The arm that hits a jib's end stops sticks out from an upright steel web, and needs bracing in the vertical plane.

Use the corner where the web's face meets the arm's top as datum. The web is 8 thick and rises 107 above it. The arm is 15 thick. It narrows from 80 wide at the web to 20 wide at 94 mm out, and runs on to 138 mm. The buffer meets it 119 mm out with up to 8.7 kN sideways, and friction can turn 2.6 kN of that up or down.

As the buffer gives, the stop's cover slides across just above the arm, from 98 mm outward, so that zone must stay clear. All three pieces are welded together, and web and arm have a weld in their corner. Quantity: 40 a year. Painted afterwards.

Alone, the arm would take the vertical force flat: 2.6 kN × 119 mm = 310 N m on a section of 80 × 15 is 103 MPa, and the thin web would flex with it. An upright triangle gives the joint depth. At the web its own 8 × 92 mm of weld edge see only 27 MPa.

It reaches 94 mm out, to where the arm becomes its narrow nose, and so stays 4 mm clear of the sliding cover. It stands 100 high, which leaves 7 mm of web above for the weld to run round.

The inner corner is cut off by 8 mm to clear the weld between web and arm. Both tips end in 8 mm flats, since a sharp tip would burn away in welding. At 8 mm it is as thick as the web. S355 plate, cut by laser, needs no further machining.

The model, in build123d:

```python
"""Striker gusset, drawn lying flat: from the datum corner x runs out along the arm and y up the web; z is its thickness."""

from build123d import *

CHANNEL_T = 8
GUSSET_L, GUSSET_H, GUSSET_TOE = 94, 100, 8


def outline(points, radius=0):
    with BuildSketch() as shape:
        with BuildLine():
            Polyline(*points, close=True)
        make_face()
        if radius:
            fillet(shape.vertices(), radius)
    return shape.sketch


def striker_gusset_blank():
    return outline([(0, GUSSET_TOE), (GUSSET_TOE, 0), (GUSSET_L, 0), (GUSSET_L, GUSSET_TOE), (GUSSET_TOE, GUSSET_H), (0, GUSSET_H)])


with BuildPart() as part:
    extrude(striker_gusset_blank(), amount=CHANNEL_T)

result = part.part
```
